In a small robot, a camera board of 9 g stands upright between two cheeks and must be kept from falling forward. This part holds it from the front, below the lens. Datum: the line between the two screw axes.

- The screws are 2.2 mm tapping screws, 38 mm apart, driven into the cheeks' front faces.
- Those faces stand 2.1 mm ahead of the board's front.
- A foam pad, 14 × 8 mm and 3 mm thick when free, sticks to the part's back and presses on the board.
- The lens housing begins 10 mm above the datum, and a second board ends 13 mm below it.
- The seats can reach 65 °C.
- Shaking at 5 g loads the part with 0.44 N, besides the foam's pressure.
- Five are made each year.

The foam does the gentle part of the work, so the clamp can be a plain bar. It is 46 mm long, 8 mm wide and 2 mm thick, with round ends about two 2.6 mm holes. The 8 mm width matches the pad and leaves 6 mm to the lens housing.

The bar rests on the cheeks and can't be screwed down onto the board. The foam is squeezed from 3 to 2.1 mm, by 30%, and takes up differences in board thickness.

Shaking adds little: 0.44 N in the middle of a 38 mm span gives 4.2 N mm, or 0.8 MPa. Heat settles the material. PLA softens at about 50 °C, so the bar is ABS, printed flat and solid so that its layers run along the span.

The part in build123d (millimetres):

```python
"""Camera clamp. A bar across the front of the camera board, under the lens."""

from build123d import *

SIDES = (1, -1)  # left, right
TAP_HOLE = 2.6
CLAMP_X = 19
CLAMP_H = 8
CLAMP_T = 2
CUT = Mode.SUBTRACT


def both(points):
    """The points and their twins on the other side."""
    return [(s * x, *rest) for x, *rest in points for s in SIDES]


with BuildPart() as clamp:
    with BuildSketch():
        SlotCenterToCenter(2 * CLAMP_X, CLAMP_H)
        with Locations(both([(CLAMP_X, 0)])):
            Circle(TAP_HOLE / 2, mode=CUT)
    extrude(amount=CLAMP_T)

result = clamp.part
```
